Inner carrier for the body of a small robot pet. Datum: x left, y rearward, z up, origin on the table.

- Stands on four shell bosses, 4.5 across, tops at z 15.5, at x ±32, y 12 and 41.
- Holds down a foam-padded cell, 51.5 × 34, centred at y 26; the foam needs a flat face at z 15.5.
- Servo: case x −16.7 to 6.1, z 31.9 to 44.1, lowered from above. Rear faces of its ears at y 26, holes at x −19.2 and 8.6, z 38. Stall 0.18 N m.
- Main board: underside z 47, holes x ±24.5, y 17.5 and 50.5.
- Rear board: front face y 66.8, holes x ±11.5, z 36. A plug pushes it forward with 20 N at z 38. Two slotted ribs of the upper shell hold its top edge, from z 44 to 49, with 0.2 play on either face.
- Leads rise at x ±31.5, y 26.
- Shell posts, 9 across, stand at (±25, 1) and (±24, 59.5).
- 20,000 a year.

Three units and a cell must be held in fixed places, so one ABS moulding does it all. A flat 1.6 deck at z 15.5 presses the foam. It starts at y 6 and narrows to 32 at the rear, which clears the shell posts. Notches 13 wide in both edges let the leads lie in from the side.

Two towers take the servo's ears, with 0.25 beside the case at their tops so that it drops in. A web between them is its seat. Two more towers carry the rear board. The plug's 20 N, shared by two, bends each by 10 × 20.9 = 209 N mm; a 4 × 5.5 section sees about 10 MPa, without counting the web. The deck under them is weaker. Alone, its 32 × 1.6 tail would take 20 × 21.7 = 434 N mm, which is 32 MPa, and over its free 7 mm it would tilt by 434 × 7 / (2200 × 10.9) = 0.13 rad, nearly 3 mm at the plug. The upper shell's ribs prevent that: they stop the board's top edge after 0.2 and take about 434 / 32.7 = 13 N. So while the upper shell is off, nothing may be plugged into the rear board unless a hand backs the board against the push.

The main board stands on four posts 30 high. They are cored from below, so they don't sink, and only the top 6.6 is pilot hole. Collars 1 deep centre the deck on its bosses. The towers' holes run lengthwise and need slides; the rest draws straight.

CAD program (build123d, mm):

```python
"""Chassis."""

import math
from build123d import *

FUR_W = 130
FUR_H = 94
AXIS_Z = 38
WALL = 1.6
RIB = 1.2
PLAY = 0.2
RUNNING = 0.3
RIB_DRAFT = 0.7
BODY_REAR = 78
PILOT_D = 1.6
CLEAR_D = 2.2
BOSS_D = 4.5
BOSS_DEEP = 5
SERVO_L = 22.8
SERVO_W = 12.2
SERVO_AXIS = 6.1
EARS_PITCH = 27.8
SERVO_MID = SERVO_AXIS - SERVO_L / 2
EAR_HOLES = [SERVO_MID + s * EARS_PITCH / 2 for s in (-1, 1)]
TWIST_EARS_Y = 26
DECK_Z, DECK_R = 15.5, 2
DECK_STEPS = [(36, 6), (36, 46), (28, 46), (28, 54), (16, 54), (16, 67)]
DECK_SCREWS = [(s * 32, y) for y in (12, 41) for s in (1, -1)]
DECK_WAY_X, DECK_WAY = 29, 13
TOWER_W, TOWER_L, TOWER_OVER = 4, 5.5, 3
CELL_Y = 26
MAIN_HOLES = (49, 33)
MAIN_Y = 34
MAIN_Z = 47
REAR_HOLES = 23
REAR_Y = 66.8
REAR_Z = 36
MAIN_SCREWS = [(s * MAIN_HOLES[0] / 2, t * MAIN_HOLES[1] / 2) for t in (-1, 1) for s in (1, -1)]
REAR_SCREWS = [(s * REAR_HOLES / 2, 0) for s in (1, -1)]


def tan(degrees):
    return math.tan(math.radians(degrees))


def slab(y0, y1, z0=-FUR_H, z1=2 * FUR_H):
    return Solid.make_box(2 * FUR_W, y1 - y0, z1 - z0, Plane((-FUR_W, y0, z0)))


ON_BASE = (Align.CENTER, Align.CENTER, Align.MIN)


def ring(outer, bore, high):
    with BuildPart() as part:
        Cylinder(outer / 2, high, align=ON_BASE)
        Cylinder(bore / 2, high, align=ON_BASE, mode=Mode.SUBTRACT)
    return part.part


def peg(x, y, tip, root, d):
    """A drafted boss or core, d across at its tip."""
    high = abs(root - tip)
    return Solid.make_cone(d / 2, d / 2 + high * tan(RIB_DRAFT), high, Plane((x, y, tip), z_dir=(0, 0, root - tip)))


def bore(x, y, z0, z1, d):
    return Solid.make_cylinder(d / 2, abs(z1 - z0), Plane((x, y, min(z0, z1))))


def pilot(x, y, mouth, end):
    """A deep pilot hole, which has its size halfway down the screw."""
    return peg(x, y, end, mouth, PILOT_D - (2 * abs(end - mouth) - BOSS_DEEP) * tan(RIB_DRAFT))


def rib(x0, x1, y0, y1, tip, root, at=Plane.XY):
    """A drafted block with these sizes at its tip."""
    grown = 2 * abs(root - tip) * tan(RIB_DRAFT)
    with BuildPart() as block:
        for z, more in ((tip, 0), (root, grown)):
            with BuildSketch(at.offset(z)):
                with Locations(((x0 + x1) / 2, (y0 + y1) / 2)):
                    Rectangle(abs(x1 - x0) + more, abs(y1 - y0) + more)
        loft(ruled=True)
    return block.part


def collars_under(screws, z):
    """They centre a plate on its bosses."""
    return [Pos(x, y, z - 1) * ring(BOSS_D + PLAY + 2, BOSS_D + PLAY, 1) for x, y in screws]


TOWERS = [(x, TWIST_EARS_Y, AXIS_Z, 1) for x in EAR_HOLES] + [(x, REAR_Y, REAR_Z, -1) for x, _ in REAR_SCREWS]
BOARD_POSTS = [(x, MAIN_Y + y) for x, y in MAIN_SCREWS]
POST_BORE_TOP = MAIN_Z - BOSS_DEEP - WALL


def tower_pilot(x, y, z, way, past=1):
    return Solid.make_cylinder(PILOT_D / 2, TOWER_L + 1 + past, Plane((x, y - way * past, z), z_dir=(0, way, 0)))


top = DECK_Z + WALL
collars, holes = collars_under(DECK_SCREWS, DECK_Z), [bore(x, y, DECK_Z, top, CLEAR_D) for x, y in DECK_SCREWS]
with BuildPart() as chassis:
    with BuildSketch(Plane.XY.offset(DECK_Z)) as deck:
        Polygon(*DECK_STEPS, *[(-x, y) for x, y in DECK_STEPS[::-1]], align=None)
        with Locations(*[(s * (DECK_WAY_X + DECK_WAY / 2), CELL_Y) for s in (1, -1)]):  # open notches for the cell's and the coil's leads
            Rectangle(DECK_WAY, DECK_WAY, mode=Mode.SUBTRACT)
        fillet(deck.vertices(), DECK_R)
    extrude(amount=WALL)
    for x, y, z, way in TOWERS:  # for the twist servo, whose case drops between them, and for the rear board
        middle, face = x - math.copysign(RUNNING - PLAY / 4, x) * (way > 0), y + TOWER_OVER * tan(RIB_DRAFT)
        add(rib(middle - TOWER_W / 2, middle + TOWER_W / 2, face, y + way * TOWER_L, z + TOWER_OVER, top))
        add(tower_pilot(x, y, z, way), mode=Mode.SUBTRACT)
    add(slab(REAR_Y, BODY_REAR), mode=Mode.SUBTRACT)
    for (x0, y, z, way), (x1, *_) in (TOWERS[:2], TOWERS[2:]):  # a web braces each pair; the servo sits on the front one
        add(rib(x0, x1, y + way * TOWER_L / 2, y + way * (TOWER_L / 2 + RIB), z - SERVO_W / 2, top))
    for x, y in BOARD_POSTS:
        add(peg(x, y, MAIN_Z, top, BOSS_D + 0.5))
        add([peg(x, y, POST_BORE_TOP, DECK_Z, CLEAR_D + PLAY), pilot(x, y, MAIN_Z, POST_BORE_TOP)], mode=Mode.SUBTRACT)
    add(collars)
    add(holes, mode=Mode.SUBTRACT)

result = chassis.part
```
